Two shear blades cross and turn on this part, which also lets the owner take up wear with one spanner. Measured from the first blade's outer face:

- First blade: 0 to 2.9 mm, round 10 mm hole with its outer rim rounded 0.3 mm. It must turn freely.
- Second blade: 2.9 to 5.8 mm, 10 mm hole with two flats 8.2 mm apart. This part must turn with it, so that strokes never move the nut.
- Then a plain washer, 1.6 mm; a spring washer, 2.2 mm fitted and 4 mm free; and an M8 × 1.25 lock nut, 9.2 mm high with its nylon ring, 13 mm across flats.
- Sideways load between the blades: 600 N in use, 1800 N at worst.
- Clamping force about 580 N.
- Wear of 0.3 mm must be adjustable.
- Damp foliage outdoors.

Quantity: 100,000 a year.

Cold heading suits this quantity and forms the head, shoulder and flats with little waste; the head is then trimmed to its hexagon. The wire is 23MnB4, hardened to class 10.9 and zinc plated, with a rolled thread.

The first 2.5 mm under the head is a round 9.85 mm journal, with 0.15 mm of play in the first blade. From there to 5.4 mm the shoulder has flats 8.05 mm apart, which key it in the second blade with under 2° of play each way. Both steps end 0.4 mm short of the blade faces, so tightening the nut can take up the wear.

The flatted section carries the load between the blades: 1800 N on 69 mm² is 26 MPa in shear.

The head is a 13 mm hexagon, the same size as the nut. The 0.2 mm radius beneath it fits inside the hole's rounded rim.

At 22 mm long, the bolt passes the fitted nut by 3.2 mm. It also reaches through the nylon ring while the spring washer is still uncompressed.

The part in FreeCAD (millimetres):

```python
"""Bolt."""

import math

import FreeCAD as App
import Part
from FreeCAD import Vector

PLATE = 3
FACE_STOCK = 0.1  # ground off the inner face
BLADE_T = PLATE - FACE_STOCK
PIVOT_HOLE, KEY_HOLE = 10, 8.2  # diameter, and across the two flats that it has in the lower blade
BOLT_D, FLATS, HEAD_H = 8, 13, 5
HEAD_D, HEAD_R = 14.4, 1  # over its blunt corners, radius of their ends
DISH_D, DISH_DEPTH = 11, 0.3
BOLT_L = 22
BOLT_POINT = 0.8
PIVOT_PLAY, UNDER_HEAD_R = 0.15, 0.2
SHOULDER_D, KEY_W = PIVOT_HOLE - PIVOT_PLAY, KEY_HOLE - PIVOT_PLAY
TAKE_UP = 0.4  # by which both steps end short of the blades' faces, so that the nut can take up wear
JOURNAL_L, SHOULDER_L = BLADE_T - TAKE_UP, 2 * BLADE_T - TAKE_UP

corner_r = FLATS / 2 / math.cos(math.pi / 6)
corners = [
    Vector(corner_r * math.cos(i * math.pi / 3), corner_r * math.sin(i * math.pi / 3), 0)
    for i in range(6)
]
hexagon = Part.Face(Part.makePolygon(corners + corners[:1])).extrude(Vector(0, 0, HEAD_H))

head = Part.makeCylinder(HEAD_D / 2, HEAD_H)
head = head.makeFillet(HEAD_R, [max(head.Edges, key=lambda e: e.CenterOfMass.z)])
head.rotate(Vector(0, 0, 0), Vector(0, 0, 1), 30)  # puts the seam on a flat, clear of the corners
head = head.common(hexagon)
head = head.cut(Part.makeCylinder(DISH_D / 2, DISH_DEPTH, Vector(0, 0, HEAD_H - DISH_DEPTH)))

shoulder = Part.makeCylinder(SHOULDER_D / 2, SHOULDER_L, Vector(0, 0, -SHOULDER_L))
bolt = head.fuse(shoulder)
under_head = min(bolt.Edges, key=lambda e: e.CenterOfMass.Length)
bolt = bolt.makeFillet(UNDER_HEAD_R, [under_head])

# The section that keys the bolt in the lower blade: two flats below the journal
for y in (KEY_W / 2, -KEY_W / 2 - SHOULDER_D):
    corner = Vector(-SHOULDER_D, y, -JOURNAL_L - SHOULDER_L)
    bolt = bolt.cut(Part.makeBox(2 * SHOULDER_D, SHOULDER_D, SHOULDER_L, corner))

shank = Part.makeCylinder(BOLT_D / 2, BOLT_L, Vector(0, 0, -BOLT_L))
shank = shank.makeChamfer(BOLT_POINT, [min(shank.Edges, key=lambda e: e.CenterOfMass.z)])
bolt = bolt.fuse(shank)

result = bolt
Part.show(result)
```
